A sheet hood covers the motor on top of a machine column. Its rear is open and needs closing, but the motor's warmth must get out. One per machine, 120 a year.

Positions are given from the hood's top edge and centreline.

- The hood's shell is 256 mm wide outside and 310 mm high. Its two top corners are bevelled, 30 mm across by 20 mm down, with 7.5 mm outside radii at the bends. The lower edge is open.
- The panel must finish flush with the shell all round.
- The motor is 86 mm wide and stands from 54 to 234 mm below the top.
- The column's back wall stands behind the panel from 185 mm down, so air cannot pass there.
- No opening may be wider than 6 mm.
- It carries no load, but it is in plain view.

With no load to carry, a flat panel of 1.5 mm DC01 is enough. Laser cutting gives outline and vents in one pass, with no press tool for 120 pieces. The outline repeats the shell's outside, bevels and 7.5 mm radii included, so the seam can be welded and ground flush.

Air has to leave beside the motor but above the column. Eight horizontal slots lie there, from about 48 to 152 mm below the top edge. Each is 120 mm long, wider than the motor, and 5 mm high, inside the 6 mm limit. Together they open about 48 cm²; cooler air can enter through the lower ones and warm air leave through the upper.

The slots stand 14 mm apart, which leaves 9 mm bars between them, and 68 mm of plain sheet remains on each side to keep the panel stiff.

The model, in CadQuery:

```python
"""Hood back."""

import cadquery as cq

SHEET = 1.5

COLUMN_HALF = 125
HOOD_HALF = COLUMN_HALF + 2 * SHEET
HOOD_Y = (-41, 151)
HOOD_SIDE = 310
HOOD_CORNER = (30, 20)
VENT_W = 5

HOOD_R = 6

panel = (
    cq.Workplane("XZ", origin=(0, HOOD_Y[1], 0))
    .polyline([
        (HOOD_HALF, -HOOD_SIDE),
        (HOOD_HALF, -HOOD_CORNER[1]),
        (HOOD_HALF - HOOD_CORNER[0], 0),
        (-HOOD_HALF + HOOD_CORNER[0], 0),
        (-HOOD_HALF, -HOOD_CORNER[1]),
        (-HOOD_HALF, -HOOD_SIDE),
    ])
    .close()
    .extrude(-SHEET)
    .edges("|Y and (not <Z)")
    .fillet(HOOD_R + SHEET)
)

vents = (
    cq.Workplane("XZ", origin=(0, HOOD_Y[1], -100))
    .rarray(1, 14, 1, 8)
    .slot2D(120, VENT_W)
    .extrude(-SHEET)
)

result = panel.cut(vents)
```
